The flanks of a toy tracked racer need four bright air-intake covers, 120,000 a year, which also take the knocks when it falls on its side and rests on two of them with 4.4 N each. A cover sits on the flat face of a 7.8 mm thick beam and is held by two holes 16 mm apart, 4.9 mm across with a 6.2 by 0.8 mm recess in both faces; from the hole nearer the vehicle's end there are 12 mm free toward that end, from the other 20 mm toward the middle, 15 mm above and below, and 20 mm outward. It is fitted by hand without loose pieces, and behind the beam nothing may stand out.

With no loose pieces allowed, the cover carries its own two split pins, moulded on. ABS gives the coloured skin but is less forgiving in a snap than acetal. The pins therefore have a narrow 2.4 mm bore, for 1.2 mm walls, and long 7 mm slots that spread the bending. They are cut short at the root, to 7.8 mm: with the cover pressed home, the usual 7.9 mm would stand out 0.1 mm behind the 7.8 mm beam.

The body is 32 by 14 mm. It rises from 3 mm at one end to 11.6 mm at the other, with round shoulders that slide off whatever it hits. The side walls are 1.3 mm and the inside is hollow, so the thick end doesn't sink. Bores run on up above the pins for the same reason. Beside the vents, solid shoulders would be up to 3.9 mm thick and sink, so the hollow runs on up into them, between side walls of 1.3 mm. That is why the vents' outer edges lie only 3.2 mm off the middle at the wide end. At 5.4 mm they would leave shoulders of at most 3.7 mm, in which the hollow would find at most 1.1 mm between its two walls, and no room where they are under 2.6 mm thick. The steel that forms this hollow is up to 1.7 mm wide at its foot and thins to 0.4 mm at its highest edge; above it, 1.2 to 1.8 mm of plastic are left.

Two wedge-shaped vents follow the mould's opening direction. The intake in the tall end is 2.5 mm deep and needs a slide. Four thin fingers form the split pins.

The part in CadQuery (millimetres):

```python
"""Side cover.

z = 0 is the face that sits on the beam, and z points outward. x runs from the vehicle's end toward its middle, with the beam's two holes at x = -9 and x = 7.
"""

import cadquery as cq

GRID = 8
RECESS_H = 0.8
PIN_D, PIN_SLOT = 4.8, 1.2
COLLAR_D = 5.9
LIP_D, LIP_W, LIP_CREST = 5.3, 2.6, 0.1  # a low bead with a ramp on both sides, so that the cover comes off again: each leg gives 0.23, at about 1.6 % of strain
FRICTION_D, FRICTION_BAND, FRICTION_SPAN = 4.98, (1.3, 1.9), (2.2, 6.8)  # four ribs of a friction pin are 0.08 tight in the hole
STUD_BORE, STUD_SLOT_L = 2.4, 7  # a pin on a piece of ABS or PC has thicker walls and longer legs
END_PLAY = 0.1  # by which a pin is shorter than GRID
DRAFT = 1
COVER_L, COVER_W, COVER_RIDGE, COVER_HEIGHTS, COVER_STUDS, COVER_SCOOP = 32, 14, 6, (3, 9.4, 11.6), (-9, 7), 2.5
COVER_SHOULDER, VENT_OUTLINE, VENT_FLOOR = 15, [(-15, 0.7), (3, 0.7), (3, 2), (-15, 3.2)], [(-16, 3.1), (2, 7)]  # the vents leave room for a hollow in the shoulders
SKIN = 1.3


def turned_part(profile):
    """A round solid about z from a profile of (radius, z)."""
    return cq.Workplane("XZ").polyline(profile).close().revolve(360, (0, 0, 0), (0, 1, 0))


def friction_ribs():
    """The four ribs of a friction pin in one hole, which lies from z = 0 up."""
    (start, end), (near, far), foot = FRICTION_SPAN, FRICTION_BAND, PIN_D / 2 - 0.1
    middle = (near + far) / 2
    bands = cq.Workplane("XY").pushPoints([(0, -middle), (0, middle)]).rect(GRID, far - near).extrude(GRID)
    return turned_part(
        [(0, start), (foot, start), (FRICTION_D / 2, start + 0.6), (FRICTION_D / 2, end - 0.6), (foot, end), (0, end)]
    ).intersect(bands)


def pin_end():
    """The split end of a pin, one hole long, from z = 0 up. Its lips snap into the far recess, and a pull cams them out."""
    tip, shank, lip = GRID - END_PLAY, PIN_D / 2, LIP_D / 2
    crest = tip - RECESS_H + lip - shank  # the back of the lip rises at 45 degrees from the floor of the recess
    return (
        turned_part([(0, crest - 0.5), (lip - 0.5, crest - 0.5), (lip, crest), (lip, crest + LIP_CREST), (shank - 0.05, tip), (0, tip)])
        .intersect(cq.Workplane("XY").box(LIP_W, GRID, 3 * GRID))
        .union(turned_part([(0, 0), (shank, 0), (shank, tip - 0.4), (shank - 0.2, tip), (0, tip)]))
        .union(friction_ribs())
        .cut(cq.Workplane("XY").circle(STUD_BORE / 2).extrude(3 * GRID, both=True))
        .cut(cq.Workplane("YZ").center(0, tip).slot2D(2 * STUD_SLOT_L, PIN_SLOT, 90).extrude(GRID, both=True))
    )


def cover_section(wall):
    """Across the side cover: upright sides, and round shoulders up to the ridge."""
    side, ridge = COVER_W / 2 - wall, COVER_RIDGE / 2 - wall
    return (
        cq.Workplane("YZ")
        .moveTo(-side, 0)
        .lineTo(side, 0)
        .lineTo(side - 0.1, 3)
        .radiusArc((ridge, 12), -COVER_SHOULDER)
        .lineTo(-ridge, 12)
        .radiusArc((0.1 - side, 3), -COVER_SHOULDER)
        .close()
    )


def cover_form(wall, under):
    """The side cover's outside, or with a wall the room in it; under lowers the curved top."""
    half, (thin, middle, thick) = COVER_L / 2, (h - under for h in COVER_HEIGHTS)
    start, end = wall - half, half - wall - COVER_SCOOP * (wall > 0)
    return (
        cq.Workplane("XZ")
        .moveTo(start + 0.1, thin)
        .threePointArc((0, middle), (end - 0.2, thick))
        .lineTo(end, 0)
        .lineTo(start, 0)
        .close()
        .extrude(COVER_W, both=True)
        .intersect(cover_section(wall).extrude(COVER_L, both=True))
    )


def above_vent_floor(wall):
    """All that lies above the ramp which is the floor of the cover's vents, or above the underside of its wall."""
    (start, low), (end, high) = VENT_FLOOR
    return (
        cq.Workplane("XZ")
        .polyline([(start, low - wall), (end + wall, high - wall), (end + wall + 0.3, 2 * GRID), (start, 2 * GRID)])
        .close()
        .extrude(COVER_W, both=True)
    )


def cover_outside():
    vents = (  # two wedges with a rib between them
        cq.Workplane("XY")
        .polyline(VENT_OUTLINE)
        .close()
        .extrude(COVER_W, taper=-DRAFT)
        .mirror("XZ", union=True)
        .intersect(above_vent_floor(0))
    )
    return cover_form(0, 0).cut(vents)


def cover_scoop():
    """The air intake in the thick end."""
    opening = (
        cq.Workplane("XY", origin=(0, 0, SKIN))
        .rect(4 * COVER_L, COVER_W)
        .extrude(COVER_HEIGHTS[2] - 2 * SKIN - 0.3)
    )
    return cover_section(SKIN).extrude(COVER_L).translate((COVER_L / 2 - COVER_SCOOP, 0, 0)).intersect(opening)


def stud():
    """A split pin from z = 0 down, which is moulded onto a piece."""
    return (
        pin_end()
        .rotate((0, 0, 0), (0, 1, 0), 180)
        .translate((0, 0, END_PLAY))
        .intersect(cq.Workplane("XY").rect(2 * GRID, 2 * GRID).extrude(-2 * GRID))  # cut short at the root, so that its tip is flush with the beam's far face
        .cut(cq.Solid.makeCone(STUD_BORE / 2 + 0.1, STUD_BORE / 2, GRID, cq.Vector(0, 0, -GRID)))
    )


# the hollow beside the vents, a wall away from them; its tall end opens into the room behind them
(end, near), (start, far) = VENT_OUTLINE[2:]
shoulders = (
    cq.Workplane("XY")
    .polyline([(start + 0.5, far + SKIN), (end + 0.7, near + SKIN), (end + 0.7, COVER_W), (start + 0.5, COVER_W)])
    .close()
    .extrude(COVER_W, taper=DRAFT)
    .mirror("XZ", union=True)
    .intersect(cover_form(SKIN, SKIN))
)

room = cover_form(SKIN, 2.2).cut(above_vent_floor(SKIN)).union(shoulders)
for x in COVER_STUDS:
    room = room.cut(cq.Solid.makeCone(COLLAR_D / 2 - 0.1, COLLAR_D / 2 + 0.1, COVER_HEIGHTS[2], cq.Vector(x, 0, 0)))

cover = cover_outside().cut(room).cut(cover_scoop())
for x, top in zip(COVER_STUDS, (3, 8)):
    cover = cover.union(stud().rotate((0, 0, 0), (0, 0, 1), 90).translate((x, 0, 0)))
    cover = cover.cut(cq.Solid.makeCone(STUD_BORE / 2, STUD_BORE / 2 - 0.2, top, cq.Vector(x, 0, 0)))

result = cover
```
